- Carries a small slotted photo sensor beside a turntable, and lets the fitter slide it about 2 mm toward or away from the table.
- Datum: table axis; z = 0 on the mounting face; the sensor lies toward +y.
- Housing: flat top at z 15, with two M3 threads at x ±6.5, y 55. A round wall of 38 mm radius rises to z 19 in front of it.
- Sensor: two M3 holes at x ±6.5, y 46; underside at z 17.5; body 5.6 mm wide and 13 mm high, from y 40 to 53.5; screws go in from above, with no access from below.
- Some users want a second sensor, upright, to read a flag on their own fixture.
- Room: up to y 70 and z 35.
- Load: a 2 g sensor and its plug. Indoors. 1,200 a year.

With almost no load, sheet is enough: stainless 304, laser cut and bent once into an angle with a foot 26 mm wide.

The sensor's screws need threads that can't be held from below, so two M3 clinch nuts, of the hardened kind made for stainless sheet, are pressed into 4.2 mm holes in the foot. They set the thickness: 1 mm is the least that takes them. Sheet plus the 1.5 mm nuts also brings the sensor's underside to z 17.5.

The foot runs from y 41 to 62.5, which leaves 3 mm to the round wall. The sensor's front stands 1 mm further in, so it can slide 2 mm inward before it meets the wall, with nothing to spare. Its two slots are 3.4 mm wide, from y 51 to 59.5, and give the M3 screws at least 2 mm each way. They stop 1 mm before the bend. That is nearer than the usual two thicknesses, so it may pull their ends a little out of shape; the screws stay clear, as 2 mm of travel brings them only to y 58.5.

The upright is 16 mm high and has two more slots, 13 mm apart like the sensor's holes. They stay empty for the user's second sensor. Straight behind the first there is no room for one like it: inside the upright it would run 5 mm into the first, and outside it would reach y 75.5, 5.5 mm beyond the room. So a wing widens the upright to x -29, on the side away from the first sensor's plug, and the slots lie at x -24.5 and -11.5. The second sensor stands inside the upright and beside the first, with 12.4 mm between their bodies.

The wing begins 3 mm above the foot's underside, 1 mm clear of the bend, which stays 26 mm wide. The slots begin 6 mm up, where the second sensor's lower end just meets the housing's top; longer ones would only weaken the wing's root. They let the sensor's upper end be set from z 28.5 to 34.5.

The model, in build123d:

```python
"""Sensor bracket. The origin is the bend's outer corner, before rounding: y 62.5, z 15 from the brief's datum."""

import math
from build123d import *

SHEET = 1
BRACKET_W, BRACKET_H, BRACKET_Y1 = 26, 16, 62.5
BRACKET_Y0 = 41
SLOT_W, SLOT_PITCH = 3.4, 13
WING_X, WING_Z = -29, 3  # the upright's wing: its end, and its lower edge, clear of the bend
SECOND_X = -18  # middle of the user's second sensor, beside the first
UPRIGHT_SLOT = (6, 15)  # its ends, up from the foot's underside; left free for a sensor that reads a flag on the user's fixture
FOOT_SLOT = (51, 59.5)  # the bracket slides 2 each way with the sensor on it; the slot ends a thickness short of the bend
SENSOR_SCREW_Y = 46
NUT_SHANK_D = 4.2
SLOT_X = (-SLOT_PITCH / 2, SLOT_PITCH / 2)
SENSOR_SCREW_AT = [(x, SENSOR_SCREW_Y) for x in SLOT_X]


def angle_section(along, up, t):
    """A sheet bent square, seen along x: its outer corner at the origin, one leg along y and one up z."""
    way = math.copysign(1, along)
    with BuildSketch(Plane.YZ) as section:
        Polygon((0, 0), (along, 0), (along, t), (way * t, t), (way * t, up), (0, up), align=None)
        fillet(section.vertices().sort_by_distance((way * t, t, 0))[0], t)
        fillet(section.vertices().sort_by_distance((0, 0, 0))[0], 2 * t)
    return section.sketch


with BuildPart() as bracket:
    extrude(angle_section(BRACKET_Y0 - BRACKET_Y1, BRACKET_H, SHEET), BRACKET_W / 2, both=True)
    with BuildSketch(Plane.XZ):
        with Locations((WING_X, WING_Z)):
            Rectangle(-BRACKET_W / 2 - WING_X, BRACKET_H - WING_Z, align=(Align.MIN, Align.MIN))
    extrude(amount=SHEET)
    with BuildSketch():
        with Locations([(x, sum(FOOT_SLOT) / 2 - BRACKET_Y1) for x in SLOT_X]):
            SlotOverall(FOOT_SLOT[1] - FOOT_SLOT[0], SLOT_W, rotation=90)
        with Locations([(x, y - BRACKET_Y1) for x, y in SENSOR_SCREW_AT]):
            Circle(NUT_SHANK_D / 2)
    extrude(amount=SHEET, mode=Mode.SUBTRACT)
    with BuildSketch(Plane.XZ):
        with Locations([(SECOND_X + x, sum(UPRIGHT_SLOT) / 2) for x in SLOT_X]):
            SlotOverall(UPRIGHT_SLOT[1] - UPRIGHT_SLOT[0], SLOT_W, rotation=90)
    extrude(amount=SHEET, mode=Mode.SUBTRACT)

result = bracket.part
```
